The rear wall of a bench-top test enclosure is a 2 mm steel sheet that drums and gives when pushed. Two upright stiffeners on its inner face should cure that; 60 a year. The wall's inner face is y 0, the bench z 0. A horizontal stiffener crosses the wall with its lower edge at z 321. The wall is welded to the enclosure's two sides, 612 apart, but its lower edge only stands on the bench. The two uprights stand below it, centred at x −180 and 50; a cable slot's edge is at x −253. In front, the nearest neighbour is a box 108 away. Assume that a person leaning over pushes the wall with 300 N, all of it on one stiffener at half height. The assembly is welded, then painted.

Height away from the wall gives stiffness, so I fold a hat section from 1.5 mm DC01. It is 64 wide over its brims, which lie flat on the wall for welding, and 15.5 high.

Alone it has a second moment of about 4,900 mm⁴. The strip of wall behind it has 64 × 2³ / 12 = 43. With 300 N in the middle of its 310 mm length the rib bends less than 0.2 mm, at about 42 MPa, if its ends are held.

The wall's loose edge alone can't hold the lower end. Half the push, 150 N, arrives there. A strip of that edge 100 high, fixed at both sides, would bend 150 × 612³ / (192 × 210,000 × 67) = 13 mm; tension in the sheet takes off part of that, but the wall would still give by millimetres. So I ask the wall's designer for a steel foot under each rib, 50 wide, 40 deep and 5 thick, welded to the wall's lower edge before the rib goes on, with a 5.5 hole 28 from the wall. I ask the bench's designer for an M5 thread 10 deep under each hole. An M5 × 14 cap screw goes in from above, where its head stands 8 clear of the rib and a long key reaches it. Tightened to 4 kN, at a friction of 0.15, it holds 600 N against the 150. Between foot and rib the push crosses 5 mm of bare wall, at 150 × 5 / (50 × 2² / 6) = 23 MPa, so with the feet screwed down the lower end is held as the sum needs. Neither the feet nor the threads are drawn yet, and without them it isn't held. The rib starts 10 above the bench to leave room for the foot and its weld.

It runs from z 10 to z 320 and stops 1 mm short of the horizontal stiffener, so the two never fight over the same place on the wall. At x −180 its brim stays 41 mm from the cable slot. Laser cutting and four bends need no special tool, and both ribs are the same.

The model, in build123d:

```python
"""Wall rib. x = 0 is its middle, y = 0 the wall's inner face, and z = 0 its lower end, which stands 10 above the bench."""

import math
from functools import cache
from build123d import *

SKIN = 1.5
WALL_RIB_Z = 10  # room for the wall's foot, 5 thick, and its weld
WALL_RAIL_Z = 353
HAT_W = 64
HAT_CROWN = 38
HAT_H = 14
WAYS = {"+X": (1, 0, 0), "-X": (-1, 0, 0), "+Y": (0, 1, 0), "-Y": (0, -1, 0), "+Z": (0, 0, 1), "-Z": (0, 0, -1)}


def plane(axis, level):
    """The sketch plane across an axis, and the sign of its normal. A sketch's coordinates are (y, z) across X, (x, z) across Y and (x, y) across Z."""
    return {"X": (Plane.YZ.offset(level), 1), "Y": (Plane.XZ.offset(-level), -1), "Z": (Plane.XY.offset(level), 1)}[axis]


def prism(axis, span, sketch, mode=Mode.ADD):
    """Extrudes a sketch along an axis, from span[0] to span[1]."""
    extrude(plane(axis, min(span))[0] * sketch, abs(span[1] - span[0]), dir=WAYS["+" + axis], mode=mode)


def folded(points, thickness, radius=None):
    """Sketch of a bent sheet's section. The points are the sharp corners of one face, and the metal lies to their left;
    radius is the inside radius of the bends, which a point's third number overrides."""
    path = [Vector(*p[:2]) for p in points]
    ways = [(b - a).normalized() for a, b in zip(path, path[1:])]
    lefts = [Vector(-w.Y, w.X) for w in ways]
    with BuildSketch() as sketch:
        with BuildLine():
            for inward in (0, thickness):
                last = path[0] + lefts[0] * inward
                for k in range(1, len(ways)):
                    turn = math.atan2(ways[k - 1].cross(ways[k]).Z, ways[k - 1].dot(ways[k]))
                    inside = points[k][2] if len(points[k]) == 3 else radius or thickness
                    outer = inside + thickness if turn > 0 else inside
                    setback = outer * math.tan(abs(turn) / 2)
                    start, end = path[k] - ways[k - 1] * setback + lefts[k - 1] * inward, path[k] + ways[k] * setback + lefts[k] * inward
                    Line(last, start)
                    TangentArc(start, end, tangent=ways[k - 1])
                    last = end
                Line(last, path[-1] + lefts[-1] * inward)
            Line(path[0], path[0] + lefts[0] * thickness)
            Line(path[-1], path[-1] + lefts[-1] * thickness)
        make_face()
    return sketch.sketch


@cache
def hat_section(length):
    brim, crown = HAT_W / 2, HAT_CROWN / 2
    with BuildPart() as part:
        prism("Z", (0, length), folded([(brim, 0), (crown, 0), (crown, -HAT_H), (-crown, -HAT_H), (-crown, 0), (-brim, 0)], SKIN))
    return part.part


result = hat_section(WALL_RAIL_Z - HAT_W / 2 - 1 - WALL_RIB_Z)
```
